Design the block that holds a cutting tool on a lathe's AXA post. Measure x from its middle, y back from its front face, z up from its underside; all in mm.

- Post: vertical dovetail at x = 0, entering from below. Flanks 60 degrees, 25.55 between 6.35 pins, floor at y = 14.05, depth 9.75, mouth 35.2. Post tips are R0.3 or more.
- Tools: square shanks of 9.5 to 12.7 seat on z = 11.4 and against y = 11.3. Round bars of 6 to 12.7 share that seat, the smaller ones centred on y = 5.5.
- Four M8 screws at x = ±16.6 and ±30.6, y = 5.5, each pressing down with 5 kN.
- M10 x 1 stud at x = 0, y = 7.8, foot at z = 28.7. Its nut comes down to z = 38.1.

The tip, at x = -58, takes 1,000 N down and 400 N rearwards. Coolant and chips. 6,000 a year.

Tool seat and dovetail floor are only 2.75 mm apart, so the full-depth ends must carry the clamping. Four screws pull 20 kN and put about 180 MPa into the section behind the slot, with an estimated three times that in its corners. That calls for 42CrMo4 at 38 HRC, which yields near 1,050 MPa.

Both channels run straight through, so the body is milled from flat bar, then hardened, and the dovetail is ground with R0.3 roots.

The slot is 14.3 mm high, 1.6 mm over the largest shank, and its lower corner is relieved 0.15 mm for sharp shanks. A 140 degree groove, 6 mm wide, centres bars up to 11 mm, yet a 9.5 mm shank still bridges it. A 12.7 mm bar rests on the front flank and the back wall.

The stud's hole is blind and flat-bottomed, 10.9 mm deep, and leaves 1.5 mm over the slot. The dovetail flares 1.5 mm at the bottom, where the post enters.

The model, in build123d:

```python
"""Body."""

from math import radians, tan
from build123d import *

LENGTH, THICK, HEIGHT = 76.2, 23.8, 38.1
CORNER, EDGE = 0.8, 0.3  # chamfers across the ends, and round the front and back
SLOT_FLOOR, SLOT_HEIGHT, SLOT_DEPTH, SLOT_R = 11.4, 14.3, 11.3, 0.5
SLOT_ROOF = SLOT_FLOOR + SLOT_HEIGHT
RELIEF = 0.15  # the lower corner's radius is sunk into floor and wall, to clear a sharp shank
TOOL_Y = 5.5  # line of the V-groove and the clamp screws
VEE_WIDTH, VEE_SLOPE, VEE_R = 6, 20, 1.5
VEE_APEX = SLOT_FLOOR - VEE_WIDTH / 2 * tan(radians(VEE_SLOPE))
DOVE_ROOT, DOVE_MOUTH, DOVE_DEPTH, DOVE_ANGLE = 42.9, 35.2, 9.75, 60
DOVE_R = 0.3  # the grinding wheel's corner, clear of the post's tips
DOVE_FLOOR = THICK - DOVE_DEPTH
FLANK_HEIGHT = (DOVE_ROOT - DOVE_MOUTH) / 2 * tan(radians(DOVE_ANGLE))
FLARE, FLARE_ANGLE = 1.5, 30  # lead-in at the lower end, which meets the post first
LEAD_IN, LEAD_R, LEAD_START = 1.7, 2.5, 2.8  # 45 degree lead-in at the upper end, round at the roots
FLANK = Pos(DOVE_ROOT / 2, DOVE_FLOOR) * Rot(Z=90 - DOVE_ANGLE)  # y runs from the root to the lip
LEAD_ROOT, LEAD_LIP = [(FLANK * Pos(LEAD_IN - LEAD_R, y)).position for y in (LEAD_START, DOVE_DEPTH + LEAD_R)]
SCREW_X = (-30.6, -16.6, 16.6, 30.6)
SCREW_D = 8
SCREW_SINK_D = 9.2
STUD_Y = 7.8
STUD_D = 10
STUD_PITCH = 1
STUD_SINK_D = 11
STUD_CORE_D = STUD_D - STUD_PITCH
STUD_TAP_DEPTH = 9.4  # blind thread; the stud is bonded in it with high-strength thread locker
STUD_DRILL_DEPTH = STUD_TAP_DEPTH + 1.5 * STUD_PITCH


def slot_section():
    """The tool slot with its V-groove and corner relief, in y and z."""
    with BuildSketch() as slot:
        Polygon((0, SLOT_FLOOR), (TOOL_Y - VEE_WIDTH / 2, SLOT_FLOOR), (TOOL_Y, VEE_APEX),
                (TOOL_Y + VEE_WIDTH / 2, SLOT_FLOOR), (SLOT_DEPTH, SLOT_FLOOR),
                (SLOT_DEPTH, SLOT_ROOF), (0, SLOT_ROOF), align=None)
        fillet(slot.vertices().group_by(Axis.X)[-1].sort_by(Axis.Y)[-1], SLOT_R)
        fillet(slot.vertices().sort_by(Axis.Y)[0], VEE_R)
        with Locations((SLOT_DEPTH + RELIEF - SLOT_R, SLOT_FLOOR - RELIEF + SLOT_R)):
            Circle(SLOT_R)
    return slot.sketch


with BuildPart() as body:
    with BuildSketch(Plane.XZ) as outline:
        Rectangle(LENGTH, HEIGHT, align=(Align.CENTER, Align.MIN))
        chamfer(outline.vertices(), CORNER)
    extrude(amount=-THICK)
    chamfer(body.faces().filter_by(Axis.Y).edges(), EDGE)

    # Tool slot
    with BuildSketch(Plane.YZ):
        add(slot_section())
    extrude(amount=LENGTH / 2, both=True, mode=Mode.SUBTRACT)

    # Dovetail
    with BuildSketch() as dovetail:
        Polygon((0, DOVE_FLOOR), (DOVE_ROOT / 2, DOVE_FLOOR), (DOVE_MOUTH / 2, DOVE_FLOOR + FLANK_HEIGHT),
                (DOVE_MOUTH / 2, THICK), (0, THICK), align=None)
        fillet(dovetail.vertices().sort_by(Axis.X)[-1], DOVE_R)
        mirror(about=Plane.YZ)
    extrude(amount=HEIGHT, mode=Mode.SUBTRACT)

    # Lower lead-in: flanks and mouth flare out
    for width, taper in ((DOVE_ROOT, 90 - DOVE_ANGLE), (DOVE_MOUTH, 0)):
        with BuildSketch(Plane.XZ.offset(-DOVE_FLOOR)):
            Trapezoid(width + 2 * FLARE + HEIGHT * tan(radians(FLARE_ANGLE)), HEIGHT, 90 - FLARE_ANGLE)  # centred on the underside
        extrude(amount=-DOVE_DEPTH, taper=taper, mode=Mode.SUBTRACT)

    # Upper lead-in: one chamfer round flanks and floor
    with BuildSketch(Plane.XY.offset(HEIGHT)):
        Polygon((0, LEAD_ROOT.Y), LEAD_ROOT, LEAD_LIP, (0, LEAD_LIP.Y), align=None)
        mirror(about=Plane.YZ)
        offset(amount=LEAD_R)
    extrude(amount=EDGE - LEAD_R, taper=45, mode=Mode.SUBTRACT)

    # Tapped holes
    with Locations([(x, TOOL_Y, HEIGHT) for x in SCREW_X]):
        CounterSinkHole(SCREW_D / 2, SCREW_SINK_D / 2, HEIGHT - SLOT_ROOF, 90)
    with Locations((0, STUD_Y, HEIGHT)):
        CounterSinkHole(STUD_D / 2, STUD_SINK_D / 2, STUD_TAP_DEPTH, 90)
        Hole(STUD_CORE_D / 2, STUD_DRILL_DEPTH)

result = body.part
```
